This door closes the belly of a small toy over one AAA cell (up to 10.5 mm across, 11.5 g) and may open only with a screwdriver. Heights count from the belly's outer face and lengths from the front of the cell's bay, which is 48.6 mm long and 11.2 mm wide: the cell's axis is 6.9 mm up, the opening, 1.7 mm deep to the ledge round the bay, is 13.3 mm wide from −0.95 to 49.55 mm and tapers forward to a 7.1 mm round recess at −4.9 mm, where a 2.3 mm screw with a 4.4 mm head, 1.9 mm high, enters a boss that ends 3.1 mm up. Behind the bay, a 1.2 mm wall has two windows, from 2.8 to 5.8 mm off centre and up to 3.1 mm high, that also notch the chassis's floor, 1.5 mm thick, back to 50.1 mm and open over it; the toy is dropped from 850 mm with the cell in, and 100,000 are made a year.

One screw is quick for a parent, so the other end needs hooks. Two tabs, each 2.6 mm wide and 1.1 mm thick, pass through the windows and lie 1.6 mm on the chassis's floor. The door tilts in, and the screw closes it.

In a drop, the cell hits the door from inside and tries to bend it until the tabs slip out. Two ribs, one on each side of the cell, stiffen it along its length. They rise 3.6 mm from the outer face and stay clear of the round cell. The tabs' hold must be proved in drop tests.

The plate is 1.7 mm thick. Between the ribs it is cored to 1.2 mm, except for a narrow land under the cell and a solid pad at each end.

The screw sits in a cup at the front. Its seat is 2.1 mm up, so the 1.9 mm head lies below the surface, with 1 mm of plastic over it. Injection moulded ABS gives all this in a straight pull.

The model, in build123d:

```python
"""Battery door. Two tabs hook over the chassis's floor at its back.
x runs across the toy, y from front to back, z up. The belly's outer face is at z = 3.6, the front of the cell's bay at y = -7.5."""

import math
from itertools import combinations
from build123d import *

WALL, THIN_WALL = 1.5, 1.2
DRAFT = 1
BEVEL = 0.6  # on the edges of the facets, in place of a round
X = Vector(1, 0, 0)
Z = Vector(0, 0, 1)
BELLY_Z = 3.6
CLEAR_D = 2.7
WELL_D = 4.8
BAY_YS = (-7.5, 41.1)
HATCH_HALF, HATCH_THICK, HATCH_SCREW, HATCH_CUP_D = 6.5, 1.7, (0, -12.4, 5.7), 6.8  # z under the screw's head
HATCH_TAB_XS, HATCH_TAB = (3, 5.6), (1.6, 1.1)  # how far a tab lies on the floor, and its thickness
HATCH_RIB_XS, HATCH_RIB_Z = (4.5, 5.5), 7.2  # on the door, each side of the cell
HATCH_LAND, HATCH_PAD = 1.2, 5  # the door is cored out between its ribs but for a land under the cell, and a pad at each end


def slope(angle):
    return math.tan(math.radians(angle))


def both(points):
    """The points, and their like on the other side of the middle."""
    return [*points, *((-p[0], *p[1:]) for p in reversed(points) if p[0])]


def pair(*shapes):
    return [copy for shape in shapes for copy in (shape, shape.mirror(Plane.YZ))]


def prism(outline, axis, start, end):
    """A polygon in the other two coordinates, drawn out along an axis."""
    k = list(axis).index(1)
    face = Face(Wire.make_polygon([(*p[:k], start, *p[k:]) for p in outline]))
    return Solid.extrude(face, axis * (end - start))


def rod(at, d, start, end, draft=0.0):
    """A cylinder along x about (y, z), d across at its start; it narrows by draft."""
    plane, length = Plane((start, *at), z_dir=X * math.copysign(1, end - start)), abs(end - start)
    return Solid.make_cone(d / 2, d / 2 - length * slope(draft), length, plane) if draft else Solid.make_cylinder(d / 2, length, plane)


def post(at, d, start, end, draft=0.0):
    """The same along z, about (x, y)."""
    return rod((at[1], -at[0]), d, start, end, draft).rotate(Axis.Y, -90)


def hull(corners):
    with BuildPart() as lump:
        ConvexPolyhedron(corners)
    return lump.solid()


def outlines(planes):
    """The outline of each face of the convex body behind these planes (normal, distance)."""
    faces = []
    for normal, distance in planes:
        on = Plane(normal * distance, z_dir=normal)
        ring = [tuple(on.from_local_coords((u, v, 0))) for u, v in ((-300, -300), (300, -300), (300, 300), (-300, 300))]
        for other, limit in planes:
            if other is not normal and ring:
                a, b, c = other
                high, kept = [a * p[0] + b * p[1] + c * p[2] - limit for p in ring], []
                for p, q, hp, hq in zip(ring, ring[1:] + ring[:1], high, high[1:] + high[:1]):
                    kept += [p] * (hp <= 1e-7)
                    if min(hp, hq) < -1e-7 and max(hp, hq) > 1e-7:
                        kept.append(tuple(u + (v - u) * hp / (hp - hq) for u, v in zip(p, q)))
                ring = kept
        faces.append([p for p, q in zip(ring, ring[1:] + ring[:1]) if math.dist(p, q) > 1e-5])
    return faces


def block(corners, pull, foot, inset=0.0, bevel=BEVEL):
    """A faceted lump with these corners, on drafted sides that run back against the pull to the level foot.
    Its edges are bevelled. With inset: the room that a wall of that thickness leaves in it."""
    corners, base, planes = [Vector(p) for p in corners], foot * sum(pull), []
    for face in hull(corners + [p - pull * (p.dot(pull) - base) for p in corners]).faces():
        normal = face.normal_at()
        if abs(normal.dot(pull)) < slope(DRAFT):
            normal = ((normal - pull * normal.dot(pull)).normalized() + pull * slope(DRAFT)).normalized()
        if normal.dot(pull) > 0 and all((normal - n).length > 1e-4 for n, _ in planes):
            planes.append((normal, max(normal.dot(p) for p in corners) - inset))
    floor = [(-pull, inset - base)]
    if bevel and not inset:
        for ((m, _), a), ((n, _), b) in combinations(zip(planes, outlines(planes + floor)), 2):
            edge = [p for p in a if any(math.dist(p, q) < 1e-4 for q in b)]
            if len(edge) == 2 and math.dist(*edge) > 2 * bevel and m.get_angle(n) > 25:
                between = (m + n).normalized()
                planes = planes + [(between, between.dot(Vector(edge[0])) - bevel / 2 * slope(min(m.get_angle(n), 100) / 2))]
    return Solid(Shell([Face(Wire.make_polygon(ring)) for ring in outlines(planes + floor) if len(ring) > 2])).fix()


def hatch_form(grow=0.0, foot=BELLY_Z):
    """The battery door's plate and the cup for its screw; with grow, the rebate for it."""
    (front, rear), half, top = BAY_YS, HATCH_HALF + grow, BELLY_Z + HATCH_THICK
    plan = [(half, rear + 0.8 + grow), (half, front - 0.8 - grow), (HATCH_CUP_D / 2 + grow, HATCH_SCREW[1])]
    cup = post(HATCH_SCREW, HATCH_CUP_D + 2 * grow, HATCH_SCREW[2] + 1, foot, -DRAFT)
    return block([(x, y, top) for x, y in both(plan)], Z, foot, bevel=0).fuse(cup)


(front, rear), floor, (long, thick) = BAY_YS, BELLY_Z + WALL + 0.05, HATCH_TAB
root = rear + THIN_WALL
tip = root + 0.3 + long
tab = [(rear - 1.6, BELLY_Z + 1), (root, BELLY_Z + 1), (root, floor), (tip, floor), (tip, floor + thick - 0.3), (tip - 0.5, floor + thick), (rear - 0.3, floor + thick), (rear - 1.6, floor - 0.2)]
crest = [(front + 0.2, floor), (front + 2.2, HATCH_RIB_Z), (rear - 2.6, HATCH_RIB_Z), (rear, floor + thick - 0.2)]
pocket = [(x, y, BELLY_Z + THIN_WALL) for x in (HATCH_LAND / 2, HATCH_RIB_XS[0]) for y in (front + HATCH_PAD, rear - HATCH_PAD)]
with BuildPart() as door:
    add(hatch_form())
    add(pair(block(pocket, -Z, HATCH_RIB_Z, bevel=0)), mode=Mode.SUBTRACT)
    add(pair(prism(tab, X, *HATCH_TAB_XS)))
    add(pair(block([(x, y, z) for x in HATCH_RIB_XS for y, z in crest], Z, BELLY_Z + 1, bevel=0)))
    add([post(HATCH_SCREW, WELL_D, HATCH_SCREW[2], 0, -DRAFT), post(HATCH_SCREW, CLEAR_D, 0, 10)], mode=Mode.SUBTRACT)

result = door.part
```
